Edge plate for a transfer cart's deck, one at each corner. Lengths count from the cart's middle, heights from the floor. The plate hangs under the deck, whose underside is at 537 mm. At 1,990 mm it meets the middle edge plate, 180 mm deep and 8 mm thick, end to end; at 3,957 mm it meets the cart's end plate. Two wheel covers of about 8 kg bolt to its outer face with M8 bolts, at 2,170, 3,450 and 3,810 mm, all 420 mm high. The covers come off for wheel service, and nobody can reach behind the plate then. People walk beside the cart. 48 a year.

Nobody can hold a nut behind the plate, so the covers' bolts go into threads in the plate itself. Three M8 threads through 8 mm of steel have one diameter of engagement, plenty for covers of 8 kg.

The plate is 1,967 mm long, to fill the run from the joint to the end plate. It keeps the 180 x 8 mm section of its neighbour, so the butt weld is flush, and the joint lies mostly behind the inner wheel cover. The threads lie 27 mm below the plate's middle.

They go right through a flat blank, so turning it round gives the opposite hand, and one part fits all four corners.

Mild steel S235 is enough for an edge that carries only covers and stiffens the deck. It is laser-cut and tapped, and its outer edges are broken 0.3 mm on both faces, as they pass people's legs.

CAD program (build123d, mm):

```python
"""Cart end side, drawn flat about its own middle: x points away from the cart's middle, and y up."""

from collections import namedtuple
from build123d import *

Plate = namedtuple("Plate", "l w t")
EDGE_BREAK = 0.3
AXLE_X = (-3630, -1990, 1990, 3630)
CART_DECK, CART_DECK_Z = Plate(7930, 2228, 6), 537
CART_END = Plate(CART_DECK.w, 320, 8)
CART_SIDE = Plate(CART_DECK.l - 2 * CART_END.t, 180, 8)
MID_SIDE, END_SIDE = CART_SIDE._replace(l=2 * AXLE_X[2]), CART_SIDE._replace(l=CART_SIDE.l / 2 - AXLE_X[2])  # butt-welded behind the inner covers
COVER_BOLTS = 360
COVER_BOLT_Z = 420
CUT = Mode.SUBTRACT


def grid(pitch_x, pitch_y, nx=2, ny=2, x=0, y=0):
    return [(x + (i - (nx - 1) / 2) * pitch_x, y + (k - (ny - 1) / 2) * pitch_y) for i in range(nx) for k in range(ny)]


def row(pitch, count=2, x=0, y=0):
    return grid(pitch, 0, count, 1, x, y)


def holes(d, points):
    """Round holes in the sketch that is being drawn."""
    with Locations(*points):
        Circle(d / 2, mode=CUT)


def plate(size, *drillings):
    """A rectangular plate about its middle; each drilling is a diameter and its points."""
    with BuildPart() as piece:
        with BuildSketch():
            Rectangle(size.l, size.w)
            for d, points in drillings:
                holes(d, points)
        extrude(amount=size.t / 2, both=True)
    return piece.part


def rims(flat):
    return [edge for face in flat.faces().filter_by(Axis.Z) for edge in face.outer_wire().edges()]


def dressed(flat):
    """A plate whose outer edges are broken on both faces."""
    with BuildPart() as piece:
        add(flat)
        chamfer(rims(piece), EDGE_BREAK)
    return piece.part


CART_SIDE_Z = CART_DECK_Z - CART_SIDE.w / 2
COVER_HOLES = [p for x in AXLE_X for p in row(COVER_BOLTS, x=x, y=COVER_BOLT_Z)]
size = END_SIDE
middle = (MID_SIDE.l + END_SIDE.l) / 2

result = dressed(plate(size, (8, [(x - middle, z - CART_SIDE_Z) for x, z in COVER_HOLES if abs(x - middle) < size.l / 2])))
```
